Two driven rollers press a hot adhesive tape onto a sewn seam, and this is the working surface of each. We need 600 a year.

Each tread sits on a steel core, 39 mm in diameter and 30 mm wide. With the rollers just touching, their axes are 65 mm apart, and both rollers are the same size. The tape is 22 mm wide and may wander a little.

The rollers are pressed together with up to 630 N and turn at up to 122 rpm. The core drives the tread with 3.5 N m, 6 N m at peak.

Air of up to 700 °C leaves a nozzle 22 mm from the nip, and melted adhesive may squeeze out beside the tape. It must not stay on the roller. The surface has to follow the step where plies overlap, and must not mark coated fabric.

The tread has to grip cloth, yield over a seam and shed hot glue. Silicone does this: it stands the heat near the nozzle better than common rubbers, and melted adhesive comes off it.

The diameter is 65 mm, from the distance between the axes, so on the 39 mm core the wall is 13 mm thick. That depth lets it yield over a step in the seam. I choose 80 Shore A, hard enough to keep pressure on a thin tape. At 630 N I expect both treads together to give about 3 mm, still to be tested.

The width is the core's 30 mm, 4 mm more than the tape on each side. The outer edges have a 1.5 mm radius, so no sharp corner presses into the fabric.

It is moulded and cured directly on the core. The bond covers π x 39 x 30 = 3680 mm². At 6 N m it carries 308 N, or 0.08 MPa, so the core can stay a plain cylinder.

The part in OpenSCAD (millimetres):

```openscad
// Roller tread.

$fn = 192;

ROLLER_D = 65;
ROLLER_W = 30;
CORE_D = 39;
EDGE_R = 1.5;

half = ROLLER_W / 2;

// Points of an arc about c, from angle a0 to a1.
function arc(c, r, a0, a1, steps = 24) =
    [for (i = [0:steps]) let (a = a0 + (a1 - a0) * i / steps) c + r * [cos(a), sin(a)]];

// 80 Shore A
rotate_extrude()
    polygon(concat(
        [[CORE_D / 2, -half]],
        arc([ROLLER_D / 2 - EDGE_R, -half + EDGE_R], EDGE_R, -90, 0),
        arc([ROLLER_D / 2 - EDGE_R, half - EDGE_R], EDGE_R, 0, 90),
        [[CORE_D / 2, half]]
    ));
```
